- Holds a dummy steering wheel above the driver's floor of a toy dumper.
- Datum: centre of the rear of two 3.7 mm holes, on top of the floor; x forward, z up, in mm.
- The second hole is at x 7.2. The zinc floor is 4 thick in a 6 mm wide rib along the holes, thinner beside it, and open below for tools.
- Wheel: centre at x -0.9, z 25.3, its axis leaning 30° back. Its boss has a flat underside, 7.4 across, 2.6 below the centre. The bore tapers from 4.1 to 3.3 over 2.2, then opens to a 4.5 recess, 1.3 deep. Its mouth is rounded 0.3.
- Above z 12, stay behind x 6.5: the skip tips past there. At full steering lock its rear corner swings further back, to about x 5 at z 18 and x 4.3 from z 20 up.
- The left side faces an engine bay and is hardly seen.
- A child pushes the wheel sideways with 50 N. A 90 N pull must not take anything off.
- 100,000 a year, in black.

The column needs complex shape, colour and ends that can be formed in place, so it is moulded in black PA6 and heat-staked at both ends.

Two 3.6 mm pegs pass through the floor and end in 5.4 mm heads. With 90 N sideways at the wheel, each pulls 90 x 25.3 / (2 x 6) = 190 N, or 19 MPa. The 12 mm wide foot provides that 6 mm lever. It is cored from the hidden left side to 2.1 mm walls, and its rear face slopes as a footboard.

The post leans back out of the skip's way and grows wider toward its root. A 50 N push gives about 27 MPa. At 90 N it reaches about 49, so it starts to bend but stays on.

On top, a 7.4 mm round head supports the whole boss. The spigot tapers from 4 to 3.2 mm to suit the bore, and its staked end fills the recess flush.

CAD program (CadQuery, mm):

```python
"""Steering column. The brief's datum lies at x 5.6, y 0, z 22 here."""

import math

import cadquery as cq

CORNER = 0.5
LEAD_IN = 0.3
FRAME_LOW = 18
FRAME_TOP = 22
FOOT, FOOT_W = [(2.4, FRAME_TOP), (15.8, FRAME_TOP), (15.8, 28.3), (5.4, 28.3)], 12
FOOT_WALL = 2.1
POST_REAR, POST_FRONT, POST_W = [(5.7, 38.5), (5.9, 28)], [(15, 28), (11.3, 34.5), (8.9, 42.5)], 4.2
POST_ROOT_W, POST_FLARE = 5.5, 1
WHEEL_X, WHEEL_Z, WHEEL_TILT = 4.7, 47.3, 30
BOSS_TOP = 0.9
BOSS_LOW = 2.6
POST_HEAD_D, POST_HEAD_T, POST_HEAD_CONE = 7.4, 0.8, 2.2  # the wheel's boss flares out to stand on all of it
SPIGOT_ROOT = 4
SPIGOT_D = 3.2
SPIGOT_HEAD_D = 4.4
SPIGOT_HEAD_H = 1.3
PEG_XS, PEG_D, PEG_HEAD_D, PEG_HEAD_H = (5.6, 12.8), 3.6, 5.4, 1.4
WHEEL_SEAT = cq.Location((WHEEL_X, 0, WHEEL_Z), (0, -WHEEL_TILT, 0))


def stud_end(d, head_d, head_h, staked):
    """What stands out of a stud's hole, along z: its head, or before staking a chamfered stub of the same volume."""
    if staked:
        return cq.Workplane("XY").circle(head_d / 2).extrude(head_h)
    return cq.Workplane("XY").circle(d / 2).extrude(head_h * (head_d / d) ** 2).faces(">Z").edges().chamfer(LEAD_IN)


def foot_room():
    """The coring in the column's foot, open toward the engine bay."""
    inner = cq.Wire.makePolygon(FOOT, close=True).offset2D(-FOOT_WALL, "intersection")[0]
    view = cq.Sketch().face(inner).vertices().fillet(CORNER).reset()
    return (
        cq.Workplane("XZ", origin=(0, FOOT_W / 2, 0))
        .placeSketch(view)
        .extrude(FOOT_W - FOOT_WALL, taper=0.5)
    )


staked = True

head, under, shoulder = POST_HEAD_D / 2, -BOSS_LOW - POST_HEAD_T, BOSS_TOP - SPIGOT_HEAD_H
top = [(WHEEL_SEAT * cq.Location((x, 0, under + 0.2))).toTuple()[0] for x in (head - 1, 1 - head)]  # the post ends inside its head

# the post's side view, drawn flat, narrows by 1 degree to each side and is then stood up
view = cq.Wire.makePolygon([*POST_FRONT, *((p[0], p[2]) for p in top), *POST_REAR], close=True)
bends = [
    min(view.Vertices(), key=lambda v: (v.Center() - cq.Vector(*bend)).Length)
    for bend in (POST_FRONT[1], POST_REAR[0])
]
view = view.fillet2D(15, bends)
half_w = POST_ROOT_W / 2 + POST_FLARE
side = view.offset2D(-half_w * math.tan(math.radians(1)), "intersection")[0]
post = cq.Workplane(
    obj=cq.Solid.makeLoft(
        [side.moved(cq.Location((0, 0, -half_w))), view, side.moved(cq.Location((0, 0, half_w)))], True
    )
).rotate((0, 0, 0), (1, 0, 0), 90)

# the room at each side of it
root = FOOT[2][1] - 0.1
post_room = (
    cq.Workplane("YZ")
    .polyline([(POST_ROOT_W / 2, root), (FOOT_W, root), (FOOT_W, WHEEL_Z), (POST_W / 2, WHEEL_Z)])
    .close()
    .extrude(FOOT[2][0])
    .edges("|X")
    .fillet(POST_FLARE)
)
post = post.cut(post_room).cut(post_room.mirror("XZ"))

foot = cq.Sketch().polygon([*FOOT, FOOT[0]]).vertices(">Y").fillet(0.8).reset()
column = (
    cq.Workplane("XZ")
    .placeSketch(foot)
    .extrude(FOOT_W / 2, both=True, taper=0.5)
    .union(post)
    .cut(foot_room())
)

# round head, with a tapered spigot that is staked flush in the wheel's boss
seat = (
    cq.Workplane("XZ")
    .polyline([(0, under - POST_HEAD_CONE), (head / 2, under - POST_HEAD_CONE), (head, under), (head, -BOSS_LOW),
               (SPIGOT_ROOT / 2, -BOSS_LOW), (SPIGOT_D / 2, shoulder), (0, shoulder)])
    .close()
    .revolve(360, (0, 0, 0), (0, 1, 0))
    .edges("%CIRCLE")
    .filter(lambda e: abs(e.radius() - SPIGOT_ROOT / 2) < 1e-4)
    .fillet(LEAD_IN)
    .union(stud_end(SPIGOT_D, SPIGOT_HEAD_D, SPIGOT_HEAD_H, staked).translate((0, 0, shoulder)))
)
column = column.union(cq.Workplane(obj=seat.val().moved(WHEEL_SEAT)))

# two pegs through the floor, staked on its open underside
peg = (
    cq.Workplane("XY")
    .circle(PEG_D / 2)
    .extrude(-(FRAME_TOP - FRAME_LOW + 1))
    .union(stud_end(PEG_D, PEG_HEAD_D, PEG_HEAD_H, staked))
    .rotate((0, 0, 0), (1, 0, 0), 180)
)
for x in PEG_XS:
    column = column.union(peg.translate((x, 0, FRAME_LOW)))

result = column
```
